- Holds an electric motor in the inlet flow of a water jet, keeps it dry and takes away about 150 W of heat.
- Datum: the motor's face on the jet's axis; forward is positive.
- Motor: 56 mm diameter, 74 long, extending forward; pilot 22 mm, four M4 threads on a 30 mm circle. Torque 1.55 N m, 3 N m at the peak.
- Forward: a 12 mm thick flange with its aft face at 60 mm, bore 64 mm, and four M4 threads on a 73 mm circle. The housing hangs from it.
- Aft: a bearing housing with its face at -12 mm, a spigot 45.95 mm in diameter and 6.5 long with its own O-ring, and four M3 screws on a 55 mm circle.
- The shafts of motor and bearing housing must line up.
- Jet thrust of 130 N passes through.
- Salt water outside; 2,000 a year.

Heat decides the material. Aluminium 6061 carries the motor's losses through a wall of about 4 mm into the passing water, and hard anodising protects the outside. The bore is only 0.1 mm larger than the motor, so little air lies between.

Everything is round about one axis, so the part is turned. The motor's pilot bore and the 46 mm register for the bearing housing are cut in one chucking, which lines up the two shafts.

A 5 mm web carries the motor on four M4 screws, put in from aft before the bearing housing closes that end. The outside is 64 mm in diameter, to leave room for the flow.

At the forward end a collar, 82 mm across and 6 mm thick, lies against the flange and presses on it when the jet drives ahead. Four M4 screws hold it there against torque and astern thrust. Beyond it a 9 mm spigot enters the flange's bore, with a groove for a 2 mm O-ring. Under that groove the wall is still 2.3 mm.

The model, in OpenSCAD:

```openscad
// Motor housing. A can that the intake flow washes; the motor is screwed to its web.
// z runs forward along the jet's axis; the motor's face, the brief's datum, lies at z = 164.

$fn = 192;
eps = 0.01;

SPIGOT_Z = 236;
FLANGE_T = 12;
FLANGE_Z = SPIGOT_Z - FLANGE_T;
CAN_R = 32;
CAN_Z = 152;
COLLAR_R = 41;
COLLAR_T = 6;
COLLAR_PCD = 73;
CAN_SPIGOT = 9;
MOTOR_D = 56;
MOTOR_Z = 164;
MOTOR_PCD = 30;
MOTOR_PILOT = 22;
MOTOR_WEB = 5;
NOSE_PCD = 55;
NOSE_SPIGOT = 23;
O_GROOVE = [1.6, 2.7];  // depth and width for a 2 mm cord
TAP_DEPTH = 8;

CAN_RING_Z = FLANGE_Z + 4.5;
CAN_FIT = CAN_R - 0.03;
MOTOR_BORE = MOTOR_D / 2 + 0.05;
MOTOR_FILLET = 0.8;
PILOT_BORE = MOTOR_PILOT / 2 + 0.025;
CAN_TOP = FLANGE_Z + CAN_SPIGOT;

web = MOTOR_Z - MOTOR_WEB;
register = NOSE_SPIGOT;

module ring(diameter, count, start = 0) {
    for (k = [0 : count - 1])
        rotate([0, 0, start + 360 * k / count])
            translate([diameter / 2, 0, 0])
                children();
}

// An O-ring groove in a profile that rises along a spigot of radius r.
function grooved(r, z) =
    let (deep = O_GROOVE[0], wide = O_GROOVE[1])
    [[r, z - wide / 2], [r - deep, z - wide / 2], [r - deep, z + wide / 2], [r, z + wide / 2]];

// The inner corner between a bore of radius r and its floor at z.
function rounded(r, z, radius) =
    [for (a = [0 : 7.5 : 90]) [r - radius + radius * cos(a), z + radius - radius * sin(a)]];

// A tapped hole down from z = 0, with the drill's run-out and point.
module blind(thread, drill, depth) {
    core = drill / 2;
    floor_z = depth + 1.5;
    rotate_extrude()
        polygon([
            [0, eps], [thread / 2, eps], [thread / 2, -depth], [core, -depth],
            [core, -floor_z], [0, -floor_z - 0.6 * core]
        ]);
}

// A clearance hole down from z = 0.
module hole(r, depth) {
    translate([0, 0, -depth - eps])
        cylinder(r = r, h = depth + 2 * eps);
}

module can_body() {
    rotate_extrude()
        polygon(concat(
            [
                [register + 0.8, CAN_Z], [CAN_R - 0.5, CAN_Z], [CAN_R, CAN_Z + 0.5],
                [CAN_R, FLANGE_Z - COLLAR_T], [COLLAR_R, FLANGE_Z - COLLAR_T],
                [COLLAR_R, FLANGE_Z], [CAN_FIT, FLANGE_Z]
            ],
            grooved(CAN_FIT, CAN_RING_Z),
            [
                [CAN_FIT, CAN_TOP - 0.8], [CAN_FIT - 0.8, CAN_TOP],
                [MOTOR_BORE + 0.5, CAN_TOP], [MOTOR_BORE, CAN_TOP - 0.5]
            ],
            rounded(MOTOR_BORE, MOTOR_Z, MOTOR_FILLET),
            [
                [PILOT_BORE, MOTOR_Z], [PILOT_BORE, web],
                [register, web], [register, CAN_Z + 0.8]
            ]
        ));
}

difference() {
    can_body();

    translate([0, 0, FLANGE_Z])
        ring(COLLAR_PCD, 4)
            hole(2.25, COLLAR_T);

    translate([0, 0, MOTOR_Z])
        ring(MOTOR_PCD, 4)
            hole(2.25, COLLAR_T);

    translate([0, 0, CAN_Z])
        ring(NOSE_PCD, 4, 45)
            rotate([180, 0, 0])
                blind(3, 2.5, TAP_DEPTH);
}
```
